Three hinges carry a 40 kg door leaf, 1,562 mm apart from lowest to highest, with the leaf's centre of mass 360 mm from the pins. Each hinge half is held by three countersunk M5 screws, and the sheet they enter is too thin to thread: 1.5 mm in the jamb, two layers of 1 mm in the leaf's edge. Measured inward from the leaf's outer face, the pin's axis is at -8 mm and the screws at 14, 14 and 28 mm, at heights of -16, 16 and 0 mm. The leaf's edge is flat inside from 5 to 36 mm. No hand or spanner reaches behind either sheet after assembly. Twelve per unit, 3,600 a year.

Something with real threads must already sit behind the sheet when the hinge goes on. A small tapped plate, bonded in beforehand, does that and spreads the load.

It is 5 mm thick, which gives an M5 screw six turns of thread. At 30 x 60 mm it lies from 6 to 36 mm, on the flat of the leaf's edge, and keeps at least 8 mm from hole centre to edge.

If one hinge carries all 400 N, the pin's 27 mm offset from the screws puts at most about 410 N on one of them, 29 MPa in an M5. The pull at the top hinge is only 400 × 360 / 1,562 = 92 N.

The three holes are symmetrical about the plate's middle, so turned over it serves jamb and leaf alike. It is laser-cut from stainless 304 and tapped.

CAD program (CadQuery, mm):

```python
"""Hinge plate. The origin is the middle of one face, 21 mm inward from the leaf's outer face; X runs inward, Y along the height."""

import cadquery as cq

TAPPED = {4: 4, 5: 5, 6: 6}  # thickness of a tapped plate, by its thread
HINGE_HOLES = [(14, -16), (14, 16), (28, 0)]
HINGE_PLATE, HINGE_PLATE_Y = (30, 60), 21

HINGE_PLATE_HOLES = [(y - HINGE_PLATE_Y, z) for y, z in HINGE_HOLES]

size = HINGE_PLATE
t = TAPPED[5]
radius = 2
points = HINGE_PLATE_HOLES
d = 5

result = (
    cq.Workplane("XY")
    .rect(*size)
    .extrude(t)
    .edges("|Z")
    .fillet(radius)
    .faces(">Z")
    .workplane(origin=(0, 0, t))
    .pushPoints(points)
    .hole(d)
)
```
